In a forklift mast, each roller's fixed steel stub carries a small pad in its end that slides along the next steel rail and keeps the stages from swaying sideways; 1,800 are needed a year. The stub has a recess 32.2 mm across with an M6 thread in its middle, and a peelable shim of up to 2 mm lies at the bottom. With the full shim the pad's seat is 8.5 mm from the rail and the stub's end 3.5 mm from it, a play of 0.5 mm must remain, and a load standing 100 mm off centre pushes with up to 5.3 kN while the rail passes at up to 120 mm/s.

Sliding on steel under side load, with little care, calls for bronze. The pad is turned from phosphor bronze bar, since it is round and small.

Its 32 mm diameter drops into the 32.2 mm recess, which takes the drag of the rail; the screw only holds the pad in. It is 8 mm thick: 5 mm sit in the recess and 3 mm stand out, which leaves the 0.5 mm of play. Peeling or changing the shim sets that play for each mast, so the pad itself never needs fitting.

One M6 countersunk screw holds it. The countersink is 15.4 mm wide, so that the head lies 1 mm under the sliding face. That is the pad's wear allowance before steel meets steel.

The sliding face has a 1 mm bevel, so it doesn't scrape on small steps. About 520 mm² are left to bear: 5,300 N / 520 = 10 MPa, a moderate pressure for bronze.

CAD program (build123d, mm):

```python
"""Thrust pad."""

from math import radians, sin, tan
from build123d import *

CLEAR = {3: 3.4, 4: 4.5, 5: 5.5, 6: 6.6, 8: 9, 10: 11, 12: 13.5, 16: 17.5, 20: 22}
SUNK = {4: 9, 6: 13.44, 8: 17.92}  # heads of ISO 10642
PAD_WEAR = 1
THRUST_D = 32
THRUST_T = 8
CUT = Mode.SUBTRACT


def level(z):
    """The plan view at height z."""
    return Plane.XY.offset(z)


def rounded_edges(corners, closed=True):
    """Lines and arcs through corners (u, v), or (u, v, radius) where one is rounded."""
    points, runs = [Vector(*c[:2]) for c in corners], []
    for k, (p, c) in enumerate(zip(points, corners)):
        if len(c) > 2 and c[2]:
            a, b = (points[k - 1] - p).normalized(), (points[(k + 1) % len(points)] - p).normalized()
            half = radians(a.get_angle(b)) / 2
            runs.append((p + a * (c[2] / tan(half)), p + (a + b).normalized() * (c[2] / sin(half) - c[2]), p + b * (c[2] / tan(half))))
        else:
            runs.append((p,))
    edges = []
    for run, after in zip(runs, runs[1:] + (runs[:1] if closed else [])):
        if len(run) > 1:
            edges.append(Edge.make_three_point_arc(*run))
        if (after[0] - run[-1]).length > 1e-6:
            edges.append(Edge.make_line(run[-1], after[0]))
    return edges


def outline(*corners):
    return Face(Wire(rounded_edges(corners)))


def spun(profile):
    """The solid of a half section, given as (diameter, z) or (diameter, z, radius)."""
    return Solid.revolve(Plane.XZ * outline(*[(p[0] / 2, *p[1:]) for p in profile]), 360, Axis.Z)


def turn(profile, plane=Plane.XY, at=(0, 0), mode=Mode.ADD):
    add(plane.location * Pos(*at) * spun(profile), mode=mode)


def sunk(size, head, points, depth, plane):
    """Clearance holes, countersunk at 90 degrees from the plane."""
    for at in points:
        turn([(0, 0), (head, 0), (CLEAR[size], (CLEAR[size] - head) / 2), (CLEAR[size], -depth), (0, -depth)], plane, at, CUT)


THRUST_PAD = [(0, 0), (THRUST_D - 1, 0), (THRUST_D, 0.5), (THRUST_D, THRUST_T - 1), (THRUST_D - 2, THRUST_T), (0, THRUST_T)]

with BuildPart() as p:
    turn(THRUST_PAD)
    sunk(6, SUNK[6] + 2 * PAD_WEAR, [(0, 0)], THRUST_T, level(THRUST_T))

result = p.part
```
